We need a leg for a packing table that carries 300 N, possibly all at one corner. There are four to a table, 120 a year.

Heights are from the floor. The table top's underside is at 610 mm. Below the leg is a bought levelling foot with an M8 stud 40 mm long, whose tip is at 61 mm; its hexagon ends at 21 mm. Two rails, 40 × 40 mm, butt against the leg from each of two sides at right angles, with their middles at 210 and 590 mm. Each rail end has an M8 thread in its centre for a button-head screw, head 14 mm across and 4.4 mm high, 5 mm key.

One fitter assembles the table with a hexagon key. The floor is mopped and the table wiped daily.

Four rail ends meet each leg, and welding or brackets would add work at every one. Slotted 40 × 40 mm profile in 6063 solves it: the rail's screw head slides along the groove and pulls against its 4.5 mm lips. It needs only sawing, drilling and tapping, and doesn't rust.

The length is 588 mm, from 22 mm above the floor to the table top, so the upper rails finish flush with the leg. The core is tapped M8, 42 mm deep; the foot's stud enters 39 mm and can be screwed out to level the table.

Once a rail is in place its screw head is hidden. At each rail height, 188 and 568 mm up the leg, 6.5 mm holes run through in both directions, so the 5 mm key reaches the head from the far side.

Strength isn't the issue: 300 N on the four corner webs alone, 4 × 64 mm², is 1.2 MPa.

The model, in CadQuery:

```python
"""Table leg. Its lower end lies on z = 0, which is 22 mm above the floor."""

import cadquery as cq

PROFILE = 40  # aluminium profile, slot 8
SLOT_8 = [(4.1, 0), (4.1, 4.5), (10, 4.5), (10, 8.2), (6, 12.2)]  # half a groove: across, deep
CORE = 6.8
TABLE_TOP = (900, 440, 15)
TABLE_Z = 625
TABLE_FOOT = 22
TABLE_LOW_Z = 210
TABLE_LEG_L = TABLE_Z - TABLE_TOP[2] - TABLE_FOOT
TABLE_RAIL_Z = (TABLE_LOW_Z, TABLE_Z - TABLE_TOP[2] - PROFILE / 2)


def profile_40(length):
    """Slot 8 profile, 40 x 40, standing on z = 0."""
    edge = PROFILE / 2
    body = cq.Workplane("XY").rect(PROFILE, PROFILE).extrude(length).edges("|Z").fillet(2)
    groove = (
        cq.Workplane("XY")
        .polyline(
            [(edge - deep, across) for across, deep in SLOT_8]
            + [(edge - deep, -across) for across, deep in SLOT_8[::-1]]
        )
        .close()
        .extrude(length)
    )
    for angle in (0, 90, 180, 270):
        body = body.cut(groove.rotate((0, 0, 0), (0, 0, 1), angle))
    body = body.cut(cq.Workplane("XY").circle(CORE / 2).extrude(length))
    return body.cut(
        cq.Workplane("XY").rarray(PROFILE - 10, PROFILE - 10, 2, 2).rect(6, 6).extrude(length)
    )


leg = profile_40(TABLE_LEG_L)
leg = leg.cut(cq.Workplane("XY").circle(8 / 2).extrude(42))
for z in TABLE_RAIL_Z:  # the key reaches the rails' screws through these
    for plane in ("YZ", "XZ"):
        leg = leg.cut(
            cq.Workplane(plane)
            .center(0, z - TABLE_FOOT)
            .circle(6.5 / 2)
            .extrude(PROFILE / 2, both=True)
        )

result = leg
```
